- Supports one end of a robot's elbow shaft radially. It must leave the shaft free to move lengthwise, as the bearings are clamped from the opposite side.
- Origin: elbow axis; x along the arm, mm. The arm is an 80 mm square tube, ending between x -164 and -196. The plate lies on its flank, 40 from the mid-plane.
- The shaft wears a steel sleeve of 39.98 outside diameter, which slides through the plate from outside.
- The sleeve meets a bearing spacer of 64 diameter, whose face is 41 from the mid-plane, give or take 1 with tolerances and shims. The plate may never touch that spacer.
- Radial load about 6 kN.
- Yearly need: 200.

If the bearing stack reached this plate, it would force the fork apart, and the plate would press back on the bearings. So I relieve its inner side by 3 mm. The face then stands 43 mm from the mid-plane, 2 mm clear of the spacer, and still 1 mm clear at the worst tolerance. The relief starts 36 mm behind the axis, beyond the spacer's 32 mm radius.

The bore is 40 mm, a sliding fit for the sleeve, with a lead-in on the outside where the sleeve enters. Of the 20 mm plate 17 remain as guide: 6,000 / (40 · 17) = 9 MPa.

The outline is a 76 mm strip with a round end, long enough at 257 mm to lap the tube by 61 mm or more. It is plasma-cut from S235 and welded on. The bore is finished after that, in line with the opposite side.

The part in CadQuery (millimetres):

```python
"""Far fork plate. z = 0 is its inner side, which lies on the tube, 40 from the mid-plane; z points outward."""

import cadquery as cq

PLATE = 20
LEAD = 0.5
FORK_W = 76
FORK_L = 257
FORK_RELIEF = (36, 3)
LEVER_SPACER_D = 40

reach, deep = FORK_RELIEF

plate = (
    cq.Workplane("XY")
    .moveTo(0, FORK_W / 2)
    .lineTo(-FORK_L, FORK_W / 2)
    .lineTo(-FORK_L, -FORK_W / 2)
    .lineTo(0, -FORK_W / 2)
    .threePointArc((FORK_W / 2, 0), (0, FORK_W / 2))
    .close()
    .extrude(PLATE)
)

relief = cq.Workplane("XY").center(FORK_W - reach, 0).rect(2 * FORK_W, FORK_W).extrude(deep)
plate = plate.cut(relief)

# A fitting bore with its lead-in.
plate = (
    plate.faces(">Z")
    .workplane(origin=(0, 0, PLATE))
    .cskHole(LEVER_SPACER_D, LEVER_SPACER_D + 2 * LEAD, 90)
)

result = plate
```
